A mower's grass catcher needs a rear wall between its wire rim and its cloth floor, able to hold its share of 30 N of wet clippings while letting air out. Taking the middle of the rim's rear wire as datum, this 5 mm wire runs 177 mm each way to corners bent at 9 mm, and the floor's rear edge lies 116 mm below it along the slope, with a 12 mm flap turned up for sewing. The side walls stand just outside the wire's ends and are sewn on, and a 20 mm strap must pass round the wire at the datum; 50,000 catchers are made a year.

Air must escape and clippings must not, so the wall is mesh fabric. It is die-cut flat, 357 mm wide between the side folds, and sewn.

The top edge wraps round the wire as a hem, with about 19 mm led back to the cloth for the seam, so the load hangs on the wire and not on a raw edge. The hem is in two lengths. Between them a notch 22 mm wide and 12 mm deep lets the 20 mm strap pass round bare wire. The hems stop 10 mm short of the corners, where the wire bends and the cloth would pucker.

Each side has a 12 mm flap, folded through 90° and sewn to the side wall. The flaps start 16 mm above the foot, clear of the floor's 12 mm flap, so three layers do not pile up under the needle.

The part in CadQuery (millimetres):

```python
"""Bag back, its panel flat on z = 0 with the inside up.

x runs across and y up the slope from the middle of the foot. The brief's datum,
the middle of the rim's rear wire, is at x = 0, y = BACK_L, z = CLOTH_T + HEM_R.
BAG_REAR, BAG_TOP and FLOOR_REAR are places in the mower's side view (rearward, up);
only the distance between them counts here.
"""

import math
import cadquery as cq

BAG_X = 177
BAG_TOP = 128
BAG_REAR = 497
FLOOR_REAR = (450, 22)
CLOTH_T = 0.5
HEM_R = 2.6
SEAM_W = 12
STRAP_W = 20


def hem(y, t, r, past=15):
    """The fold that wraps cloth round a wire and leads it back to its seam."""
    a = math.radians(past)
    length = (r + r * math.cos(a) - 0.1) / math.sin(a)

    def at(radius, angle, run=0):
        b = math.radians(angle)
        return (
            y + radius * math.sin(b) + run * math.cos(b),
            t + r - radius * math.cos(b) + run * math.sin(b),
        )

    end = 180 + past
    return (
        cq.Workplane("YZ", origin=(GAP_X, 0, 0))
        .moveTo(y, 0)
        .threePointArc(at(r + t, end / 2), at(r + t, end))
        .lineTo(*at(r + t, end, length))
        .lineTo(*at(r, end, length))
        .lineTo(*at(r, end))
        .threePointArc(at(r, end / 2), (y, t))
        .close()
        .extrude(BAG_X - 10 - GAP_X)
    )


def seam(x, y0, y1, t):
    """The side flange, folded up square with an inside radius of t."""
    c = math.sqrt(0.5)
    return (
        cq.Workplane("XZ", origin=(0, y1, 0))
        .moveTo(x, 0)
        .threePointArc((x + 2 * t * c, 2 * t * (1 - c)), (x + 2 * t, 2 * t))
        .lineTo(x + 2 * t, 2 * t + SEAM_W)
        .lineTo(x + t, 2 * t + SEAM_W)
        .lineTo(x + t, 2 * t)
        .threePointArc((x + t * c, 2 * t - t * c), (x, t))
        .close()
        .extrude(y1 - y0)
    )


RIM = (BAG_REAR, BAG_TOP)
SEAM_X = BAG_X + HEM_R - 2 * CLOTH_T
BACK_FOOT = (FLOOR_REAR[0] + CLOTH_T, FLOOR_REAR[1])  # it laps outside the floor
BACK_L = math.hypot(RIM[0] - BACK_FOOT[0], RIM[1] - BACK_FOOT[1])
GAP_X = STRAP_W / 2 + 1  # the strap passes round the wire here
BACK_SHAPE = [(-SEAM_X, 0), (SEAM_X, 0), (SEAM_X, BACK_L), (GAP_X, BACK_L), (GAP_X, BACK_L - 12), (-GAP_X, BACK_L - 12), (-GAP_X, BACK_L), (-SEAM_X, BACK_L)]

panel = cq.Workplane("XY").polyline(BACK_SHAPE).close().extrude(CLOTH_T)
for edge in (hem(BACK_L, CLOTH_T, HEM_R), seam(SEAM_X, 16, BACK_L - 14, CLOTH_T)):
    panel = panel.union(edge).union(edge.mirror("YZ"))

result = panel
```
